This shaft carries a track sprocket outboard of its gearbox on a slope mower. Distances run inward from the sprocket's tooth plane.

- Sprocket hub: from 10 mm outside the datum to 38 mm inside it; bore 25 mm, keyway for an 8 × 7 mm key.
- Ball bearing, 25 mm bore: 38 to 53 mm. The sprocket's hub presses on its inner ring, which turns with the shaft.
- Gearbox with a hollow output, 25 H7, same keyway: 134 to 246 mm. It locates the shaft endwise.
- Between bearing and gearbox the shaft runs in a 44 mm bore.
- Torque 82 N m for long periods, 160 N m at peak, both ways.
- Radial load 3.6 kN at the datum, from track tension and pull.
- Sprocket and gearbox must come off for service.
- 400 a year.

Bending is worst in the middle of the bearing, 45.5 mm from the load: 3.6 kN × 45.5 mm = 164 N m, or 107 MPa in a 25 mm shaft. Peak torque adds 52 MPa of shear. C45 takes both where the shaft is smooth.

The shaft is 254 mm long and turned from both ends. A 30 mm collar between bearing and gearbox gives each a shoulder. Both ends have an M10 thread and stop 1 mm inside the hub or sleeve they carry, so a screw and washer clamp the parts against that collar.

The shaft turns under its load, so some 100 MPa of bending reverses at every turn in the corner between collar and bearing seat. A sharp corner would raise that three times or more, past the 250 MPa or so that C45 bears in reversal, and a crack could start. The corner therefore has a radius of 0.6 mm, which holds the peak to about 2.2 times, or 220 MPa; the bearing's ring, whose own corner is 1 mm, clears it.

Only the bearing seat is ground, to 25.015 mm for a press fit, since its ring turns with the shaft. The rest is 24.97 mm and slides into sprocket and gearbox.

The key seats are milled 4 mm deep. At peak torque each key carries 12.8 kN. The sprocket's is 40 mm long and presses its hub with 133 MPa; the gearbox has room for 63 mm, and sees 78 MPa. The shaft is blackened.

CAD program (CadQuery, mm):

```python
"""Drive shaft. Z runs outward from its gearbox end; the sprocket's tooth plane is at z = 245."""

import cadquery as cq

TRACK_Y = 510
BEARING_BORE = 25
BEARING_W = 15
SLIP_D = 24.97
TIGHT_D = 25.015
SEAT_R = 0.6  # in the corner between collar and pressed bearing, whose ring has a corner of 1
AXLE_D = 30
END_TAP, END_DRILL = 23, 29  # M10 holes in shaft ends
SPROCKET_W = 20
SPROCKET_HUB = 38
KEY_W = 8
KEY_H = 7
KEY_SEAT = 4
CHEEK_Y = 403
HOOD_PLAY = 2
DRIVE_PLATE_T = 8
DRIVE_PLATE_Y = CHEEK_Y - HOOD_PLAY - DRIVE_PLATE_T
GEAR_W = 112
GEAR_FACES = 106
SPACER_T = 20
GEAR_Y = DRIVE_PLATE_Y - SPACER_T - GEAR_FACES / 2
HOUSING_Y = DRIVE_PLATE_Y + DRIVE_PLATE_T
HOUSING_L = TRACK_Y - SPROCKET_HUB - HOUSING_Y
SHAFT_Y = GEAR_Y - GEAR_W / 2 + 1
SHAFT_L = TRACK_Y + SPROCKET_W / 2 - 1 - SHAFT_Y
SHAFT_COLLAR = (GEAR_W - 1, HOUSING_Y + HOUSING_L - BEARING_W - SHAFT_Y)
SHAFT_KEYS = ((GEAR_W / 2, 63), (SHAFT_L - 24, 40))  # middle, length
CORE = {4: 3.3, 5: 4.2, 6: 5, 8: 6.8, 10: 8.5, 12: 10.2, 16: 14}


def make_key(length, z):
    """A parallel key in its seat on a 25 mm shaft along Z, on the +X side."""
    return (
        cq.Workplane("YZ", origin=(BEARING_BORE / 2 - KEY_SEAT, 0, z))
        .slot2D(length, KEY_W, 90)
        .extrude(KEY_H)
    )


def shaft(length, collar, seat=BEARING_W, collar_d=AXLE_D):
    """A 25 mm shaft from z = 0, with a collar between two seats; the bearing on the far seat is pressed on (m5)."""
    a, b, c = SLIP_D / 2, TIGHT_D / 2, collar_d / 2 - 0.05
    low, high = collar
    return (
        cq.Workplane("XZ")
        .moveTo(0, 0)
        .lineTo(a - 1, 0)
        .lineTo(a, 1)
        .lineTo(a, low)
        .lineTo(c - 0.3, low)
        .lineTo(c, low + 0.3)
        .lineTo(c, high - 0.3)
        .lineTo(c - 0.3, high)
        .lineTo(b + SEAT_R, high)
        .tangentArcPoint((b, high + SEAT_R), relative=False)
        .lineTo(b, high + seat)
        .lineTo(a, high + seat + 1)
        .lineTo(a, length - 1)
        .lineTo(a - 1, length)
        .lineTo(0, length)
        .close()
        .revolve(360, (0, 0), (0, 1))
    )


hole = (
    cq.Workplane("XZ")
    .polyline([
        (0, 0),
        (5, 0),
        (5, END_TAP),
        (CORE[10] / 2, END_TAP),
        (CORE[10] / 2, END_DRILL),
        (0, END_DRILL + 2.5),
    ])
    .close()
    .revolve(360, (0, 0), (0, 1))
)

part = (
    shaft(SHAFT_L, SHAFT_COLLAR)
    .cut(hole)
    .cut(hole.mirror("XY").translate((0, 0, SHAFT_L)))
)
for z, key in SHAFT_KEYS:
    part = part.cut(make_key(key, z))

result = part
```
